- Aligns motor, gears, output shaft and angle sensor of a wing servo, between an upper and a lower case.
- Datum: lower joint face, 30 × 10 mm, centred. The upper joint is at z = 9.2.
- Motor: 10 mm can at x = -6.75, front at z = 6.2, nose 3.5 mm.
- Gear pins from above: 1 mm at x = -2.7, ending at z = 6.25; 1.5 mm at x = 2.425, ending at 4.4. Lowest wheels: radius 3.24 from z = 7.05, and 4.24 from 7.7.
- Output at x = 8.275: bearing 6 × 2.3 mm from z = 4.1; sensor 8 × 8 mm, corner radius 1.6, below z = 3.4.
- Shaft lug, 1.4 mm wide, radius 3.6, z = 6.7 to 9.2: stop it at ±90 degrees under 1.08 N m.
- Upper case: end slots 3.2 mm wide and 3.5 mm deep, arcs centred at x = ±12.8.
- Lower case: bay x = -1 to 12.5, 8.4 mm wide; 10.1 mm bore round the motor's can.
- Board tongue: 0.8 × 3.2 mm, x = -0.2 to 3, y = 1, up to z = 2.6.
- Four M1.6 screws at (±13.6, ±3.6).
- 4,000 yearly.

The seats of the motor, the sensor, the lower bearing and the pins' lower ends are cut into one block of 6061-T6, milled from two sides: gear seats from above, motor and sensor pockets from below. The upper case holds the pins' pressed ends and the shaft's upper bearing. The metal also draws heat from the bonded motor.

Only 0.7 mm of deck separates the motor from the first wheel's well. Bosses 0.15 mm high carry the gears' thrust, so the wheels don't rub on the floor. The 10.1 mm motor bore breaks the broad faces, and 7.3 mm windows clear its thin edges.

The lower bearing passes between the stop shoulders, which leaves 0.68 × 2.5 mm of contact with the lug. At 1.08 N m that is 331 N, or 195 MPa. It holds statically, but a hard blow may mark it.

Spigots 3.2 mm high, with 0.02 mm play a side, guide the upper case before the long pin's full diameter enters its hole. A 1 mm block below fits the bay's width and, together with the motor's can, aligns the lower case. A slot through it takes the board's tongue.

The model, in CadQuery:

```python
"""Middle case."""

import cadquery as cq

CASE_W, CASE_T, CASE_R = 30, 10, 0.7
LOWER_H, MIDDLE_H, TOP_H = 18.3, 9.2, 8
LEAD_IN, FINE_LEAD_IN = 0.3, 0.15  # chamfers at mouths and ends; the fine one where a wall or a seat has no room for more
FIT = 0.02  # play a side between a spigot and its pocket
BASE_Z = 6.3  # heights named _Z, _TOP or LEVEL are the whole servo's; less MIDDLE_Z they are this part's
MIDDLE_Z = BASE_Z + LOWER_H
TOP_Z = MIDDLE_Z + MIDDLE_H
CASE_TOP = TOP_Z + TOP_H
CORNER = 2.8
SCREW_SPAN_X, SCREW_SPAN_Y = CASE_W - CORNER, CASE_T - CORNER
SCREW_CLEAR = 1.7
MOTOR_X = -6.75
WINDOW_W, WINDOW_H = 7.3, 20
WINDOW_Z = BASE_Z + 4.5
MOTOR_TOP = WINDOW_Z + WINDOW_H
MOTOR_BORE = 10.1  # bonding gap round the can
MOTOR_NOSE = 3.5
MODULE = (0.15, 0.15, 0.2, 0.25, 0.3)
PINION_TEETH = (12, 13, 13, 11, 11)
WHEEL_TEETH = (42, 55, 38, 30, 28)
FACE = (0.45, 0.5, 0.8, 1.6, 2.9)
WHEEL_GAP = 0.2
DECK, BOSS_H = 0.7, 0.15
CENTRES = [MODULE[k] * (PINION_TEETH[k] + WHEEL_TEETH[k]) / 2 for k in (0, 3, 3, 3, 4)]  # three meshes span the same two pins
PIN_A_X = MOTOR_X + CENTRES[0]
PIN_B_X = PIN_A_X + CENTRES[1]
OUTPUT_X = PIN_B_X + CENTRES[4]
LEVEL = [MOTOR_TOP + DECK + BOSS_H + WHEEL_GAP * k + sum(FACE[:k]) for k in range(5)]  # underside of each wheel
PIN_A_D = 1
PIN_B_D = 1.5
PIN_B_L = 11.8
PIN_B_FLOOR = 1  # metal of the upper case above the long pin's end
PIN_A_Z, PIN_B_Z = MOTOR_TOP + 0.05, CASE_TOP - PIN_B_FLOOR - PIN_B_L
PIN_SPARE = 0.4  # the holes run this far past the pins' ends: spare depth for the long pin, while the short pin's hole opens into the motor bore
SLIP = 0.01
STOP_W = 1.4
STOP_DEPTH = 2.5
STOP_ROOM_R, STOP_CORNER_R = 4.2, 0.5
STOP_Z = TOP_Z - STOP_DEPTH
LOWER_BEARING = (2, 6, 2.3)
LOWER_SEAT = LOWER_BEARING[1] + 0.01
RING, RELIEF = 0.45, 0.1  # face of a ring; recess that frees the inner ring
LOWER_BEARING_Z = STOP_Z - WHEEL_GAP - RELIEF - LOWER_BEARING[2]
GEAR_ROOM_R, FIRST_WELL_R, BOSS_D = 4.4, 3.5, 2.8
POCKET_R = 2.1
NOSE_R = 1.6
NOSE_X = 12.8
SPIGOT_X, SPIGOT_H = 12.9, 3.2  # a spigot at each end locates the top case before the long pin's full diameter enters its hole
BAY_X0 = -1
BAY_T = 8.4
KEY_X1, KEY_H = 3.7, 1  # block under the middle case that clocks the lower case
POT_W = 8
POT_R = 1.6
POT_PLAY = 0.1
POT_TOP = LOWER_BEARING_Z - 0.7
BOARD_X = -0.8
BOARD_Y = 1
TONGUE_X0, TONGUE_X1, TONGUE_H, GROOVE_W = 0.6, 3.8, 3.6, 1


def from_above(z, x=0, y=0):
    return cq.Workplane("XY", origin=(x, y, z))


def from_below(z, x=0):
    return cq.Workplane(cq.Plane(origin=(x, 0, z), xDir=(1, 0, 0), normal=(0, 0, -1)))


def rounded(length, width, radius):
    return cq.Sketch().rect(length, width).vertices().fillet(radius)


def mouth(face, length, width, radius, size):
    """The cut of a lead-in round a pocket with round corners; the face looks out of the metal."""
    return face.workplane(offset=-LEAD_IN).placeSketch(rounded(length, width, radius)).extrude(size, taper=-45)


def notch(y, z, length, width, depth):
    """The cut of a notch along x with a lead-in on both flanks; the face at height z looks down."""
    flank = [(width / 2, depth), (width / 2, LEAD_IN), (width / 2 + LEAD_IN, 0)]
    points = flank + [(-v, w) for v, w in reversed(flank)]
    return cq.Workplane("YZ", origin=(0, y, z)).polyline(points).close().extrude(length / 2, both=True)


floors = [z - BOSS_H - MIDDLE_Z for z in LEVEL[:2]]

case = from_above(0).placeSketch(rounded(CASE_W, CASE_T, CASE_R)).extrude(MIDDLE_H)

# spigots for the top case
spigots = (
    from_above(MIDDLE_H)
    .slot2D(2 * NOSE_X + 2 * (NOSE_R - FIT), 2 * (NOSE_R - FIT))
    .extrude(SPIGOT_H)
    .cut(from_above(MIDDLE_H).rect(2 * SPIGOT_X, CASE_T).extrude(SPIGOT_H))
    .edges(">Z")
    .chamfer(LEAD_IN)
)

# key block for the lower case
key = (
    from_above(-KEY_H, (BAY_X0 + FIT + KEY_X1) / 2)
    .placeSketch(rounded(KEY_X1 - BAY_X0 - FIT, BAY_T - 2 * FIT, POCKET_R))
    .extrude(KEY_H)
    .edges("<Z")
    .chamfer(LEAD_IN)
)
case = case.union(spigots).union(key)

# groove that leads the board's tongue in
case = case.cut(notch(BOARD_Y, -KEY_H, CASE_W, GROOVE_W, KEY_H))

# slot in which the tongue is bonded
case = case.cut(
    from_above(0, BOARD_X + (TONGUE_X0 + TONGUE_X1) / 2, BOARD_Y)
    .slot2D(TONGUE_X1 - TONGUE_X0 + GROOVE_W, GROOVE_W)
    .extrude(TONGUE_H - KEY_H)
)

# room in which the stop lug swings
stop_room_h = STOP_DEPTH + WHEEL_GAP
stop_room = (
    from_above(MIDDLE_H - stop_room_h, OUTPUT_X)
    .circle(STOP_ROOM_R)
    .extrude(stop_room_h)
    .cut(
        from_above(MIDDLE_H - stop_room_h, OUTPUT_X - STOP_W / 2 - CASE_T / 2)
        .rect(CASE_T, CASE_T)
        .extrude(stop_room_h)
    )
    .edges("|Z and <X")
    .fillet(STOP_CORNER_R)
)
case = case.cut(stop_room)

# well of the second and third wheels
case = case.cut(
    from_above(floors[1], (PIN_A_X + PIN_B_X) / 2)
    .slot2D(CENTRES[1] + 2 * GEAR_ROOM_R, 2 * GEAR_ROOM_R)
    .extrude(MIDDLE_H - floors[1])
)

# well of the first wheel
case = case.cut(from_above(floors[0], PIN_A_X).circle(FIRST_WELL_R).extrude(floors[1] - floors[0]))

# thrust bosses
for x, z in ((PIN_A_X, floors[0]), (PIN_B_X, floors[1])):
    case = case.union(from_above(z, x).circle(BOSS_D / 2).extrude(BOSS_H))

# holes of the pins
case = (
    case.copyWorkplane(from_above(floors[0] + BOSS_H))
    .pushPoints([(PIN_A_X, 0)])
    .cskHole(PIN_A_D + SLIP, PIN_A_D + 2 * FINE_LEAD_IN, 90, LEVEL[0] - PIN_A_Z + PIN_SPARE)
    .copyWorkplane(from_above(floors[1] + BOSS_H))
    .pushPoints([(PIN_B_X, 0)])
    .cskHole(PIN_B_D + SLIP, PIN_B_D + 2 * LEAD_IN, 90, LEVEL[1] - PIN_B_Z + PIN_SPARE)
)

# seat of the lower bearing
case = (
    case.copyWorkplane(from_above(MIDDLE_H))
    .pushPoints([(OUTPUT_X, 0)])
    .cskHole(LOWER_SEAT, LOWER_SEAT + 2 * LEAD_IN, 90, TOP_Z - LOWER_BEARING_Z)
    .copyWorkplane(from_above(MIDDLE_H))
    .pushPoints([(OUTPUT_X, 0)])
    .hole(LOWER_BEARING[1] - 2 * RING)
)

# the motor's nose is the pilot, its can is bonded; the lead-in runs up the key block
case = (
    case.copyWorkplane(from_below(-KEY_H))
    .pushPoints([(MOTOR_X, 0)])
    .cskHole(MOTOR_BORE, MOTOR_BORE + 2 * (LEAD_IN + KEY_H), 90, MOTOR_TOP - MIDDLE_Z + KEY_H)
    .copyWorkplane(from_below(-KEY_H))
    .pushPoints([(MOTOR_X, 0)])
    .hole(MOTOR_NOSE)
)

# upper part of the motor windows
case = case.cut(from_above(0, MOTOR_X).rect(WINDOW_W, CASE_T).extrude(MOTOR_TOP - MIDDLE_Z))

# pocket of the potentiometer
pot_room = POT_W + 2 * POT_PLAY
case = case.cut(
    from_above(0, OUTPUT_X).placeSketch(rounded(pot_room, pot_room, POT_R)).extrude(POT_TOP - MIDDLE_Z)
)
case = case.cut(mouth(from_below(0, OUTPUT_X), pot_room, pot_room, POT_R, LEAD_IN + KEY_H))

case = (
    case.copyWorkplane(from_above(MIDDLE_H))
    .rarray(SCREW_SPAN_X, SCREW_SPAN_Y, 2, 2)
    .hole(SCREW_CLEAR)
)

result = case
```
